The side wall of a cryopump's vacuum vessel is needed, between the inlet flange and the base plate that carries the refrigerator. Heights are from the gate valve's face.

- Inlet flange, 304: socket 305.2 mm across, its floor at 10 mm.
- Base plate, 304: rests on the wall's other end at 417 mm. Its 9 mm deep spigot will be turned 0.2 mm smaller than the bore you choose.
- Both joints are permanent and gas-tight.
- A cold shield 280 mm across stands inside and needs 5 mm of clearance.
- Pressure: 1 bar from outside, 1e-7 mbar or lower inside.
- With the pump on its side, its weight bends the inlet end with up to 150 N m.
- Mass: 8 kg at most.
- Quantity: 400 a year.

Outside pressure makes buckling the danger, not stress. A 2 mm wall at 305 mm across and 407 mm long buckles at about 2.6 E (t/D)^2.5 / (L/D) = 1.3 N/mm², or 13 bar against 1. The pump's weight adds only 150 N m / 144,000 mm³ = 1 N/mm².

At 2 mm the shell weighs 6.1 kg. A 4 mm wall would double that and pass the 8 kg limit.

The material is 304 sheet, which welds to both neighbours and gives off little gas in vacuum. It is cut flat, about 952 by 407 mm, rolled and closed with one lengthwise seam. That needs no tooling made for this part, and leaves one seam to leak test. The surface is then polished.

The ends are plain, because the flange's socket and the plate's spigot centre them. The 301 mm bore leaves 10.5 mm round the cold shield.

The part in OpenSCAD (millimetres):

```openscad
// Shell. Its inlet end is at z = 0, which is 10 mm above the gate valve's face.

$fn = 360;

SHELL_D = 305;
SHELL_T = 2;
SHELL_Z = 10;
SHELL_BORE = SHELL_D - 2 * SHELL_T;
BASE_Z = 420;
BASE_LIP = 3;
SHELL_L = BASE_Z - BASE_LIP - SHELL_Z;
eps = 0.01;

difference() {
    cylinder(d = SHELL_D, h = SHELL_L);
    translate([0, 0, -eps])
        cylinder(d = SHELL_BORE, h = SHELL_L + 2 * eps);
}
```
